- Four of these hold a motor plate parallel to a module's back plate, with a spur gear pair between the plates.
- Datum: the back plate's outer face. It is 6 mm thick and has a 10 mm reamed hole for each post, with an M6 countersunk screw from behind.
- The motor plate is 10 mm thick, with a 10 mm seat 2.5 mm deep and an M6 screw from above at each post.
- The gear shaft ends 26 mm above the datum, partly under the motor plate.
- The posts set the gears' 50 mm centre distance, for teeth of module 1.
- Load: 200 N of tooth force across the four posts.
- 96 a year.

The centre distance matters more than strength. With plain spacers, the M6 screws in 6.6 mm holes could let the motor plate shift by 0.3 mm, a lot for module 1 teeth. So each end has a spigot of 9.97 mm, 2 mm long, which fits the 10 mm seats with 0.03 mm of play.

The body is 34 mm long, which puts the motor plate 8 mm above the shaft's end. At 18 mm diameter it leaves a 4 mm shoulder round each spigot to stand square on. Its share of the tooth force, 50 N, gives it 3 MPa at most.

I turn it from 6061 bar, tap M6 14 mm deep in both ends and anodise it. The ends are alike, so it can't be fitted the wrong way round.

CAD program (build123d, mm):

```python
"""Motor post."""

from collections import namedtuple
from functools import cache
from math import radians, tan
from build123d import *

MOTOR_POST_H = 34
SPIGOT_D, SPIGOT_L = 10, 2
Metric = namedtuple("Metric", "pitch clear head key flats nut")
METRIC = {3: Metric(0.5, 3.4, 5.5, 2.5, 5.5, 2.4), 4: Metric(0.7, 4.5, 7, 3, 7, 3.2), 5: Metric(0.8, 5.5, 8.5, 4, 8, 4.7),
          6: Metric(1, 6.6, 10, 5, 10, 5.2), 8: Metric(1.25, 9, 13, 6, 13, 6.8), 10: Metric(1.5, 11, 16, 8, 16, 8.4),
          12: Metric(1.75, 13.5, 18, 10, 18, 10.8), 16: Metric(2, 17.5, 24, 14, 24, 14.8)}
DRILL_POINT, LEAD_IN = 140, 0.5
UP = (0, 0, 1)
DOWN = (0, 0, -1)
CUT = Mode.SUBTRACT
Drilling = namedtuple("Drilling", "kind d at face depth through sink seat pitch")


def on(point, face=UP):
    """A place at the point, with z along the face's normal."""
    return Plane(origin=point, z_dir=face).location


def spun(profile):
    """The solid that a profile of (radius, z) sweeps about z."""
    return Solid.revolve(Face(Wire.make_polygon([(r, 0, z) for r, z in profile])), 360, Axis.Z)


def steps(start, *rounds, bore=False, edge=LEAD_IN):
    """(radius, z) along a stepped shaft or bore, given as (diameter, z of its end); each standing corner has a lead-in."""
    out, points = -1 if bore else 1, []
    for k, (d, end) in enumerate(rounds):
        proud = [not 0 <= n < len(rounds) or out * (d - rounds[n][0]) > 2 * edge for n in (k - 1, k + 1)]
        points += [(d / 2 - out * edge, start), (d / 2, start + edge)] if proud[0] else [(d / 2, start)]
        points += [(d / 2, end - edge), (d / 2 - out * edge, end)] if proud[1] else [(d / 2, end)]
        start = end
    return points


def turned(p, outside, inside=()):
    add(spun([*outside, *(inside[::-1] or [(0, outside[-1][1]), (0, outside[0][1])])]))
    p.outside, p.inside = outside, inside


def drill(p, kind, d, points, face, depth, through=False, sink=0, seat=None, pitch=0, tip=DRILL_POINT):
    """Holes into the face with that normal. sink: the countersink's diameter; seat: a counterbore's diameter and depth."""
    r = d / 2
    if seat:
        profile = [(seat[0] / 2, 0), (seat[0] / 2, -seat[1]), (r, -seat[1])]
    else:
        profile = [(sink / 2, 0), (r, r - sink / 2)] if sink else [(r, 0)]
    profile.append((r, -depth))
    floor = depth
    if not through and kind != "flat":
        core, further = {"tap": (r - pitch / 2, 2 * pitch), "ream": (r - 0.1, 1), "drill": (r, 0)}[kind]
        profile += [(core, -depth), (core, -depth - further)] if further else []
        floor += further + core / tan(radians(tip / 2))
    cutter = spun([(0, 0), *profile, (0, -floor)])
    add([on(point, face) * cutter for point in points], mode=CUT)
    p.holes = getattr(p, "holes", []) + [Drilling(kind, d, point, face, depth, through, sink, seat, pitch) for point in points]


def tapped(p, m, points, face, depth, through=False, pitch=None):
    drill(p, "tap", m, points, face, depth, through, pitch=pitch or METRIC[m].pitch)


def done(p, outline=None):
    """The finished solid, which carries its features for the machine programs."""
    part = p.part
    for feature in ("holes", "slots", "flanges", "outside", "inside", "keyway", "stock", "threads"):
        setattr(part, feature, getattr(p, feature, []))
    part.outline = outline and outline.sketch.face()
    part.threads = part.threads + [{"male": False, "d": h.d, "pitch": h.pitch, "from": list(h.at), "to": list(Vector(h.at) - Vector(h.face) * h.depth)}
                                   for h in part.holes if h.kind == "tap"]
    return part


@cache
def make_motor_post():
    """A spigot at each end locates the motor plate on the back plate."""
    top = MOTOR_POST_H + SPIGOT_L
    with BuildPart() as p:
        turned(p, steps(-SPIGOT_L, (SPIGOT_D - 0.03, 0), (18, MOTOR_POST_H), (SPIGOT_D - 0.03, top), edge=0.4))
        tapped(p, 6, [(0, 0, top)], UP, 14)
        tapped(p, 6, [(0, 0, -SPIGOT_L)], DOWN, 14)
    return done(p)


result = make_motor_post()
```
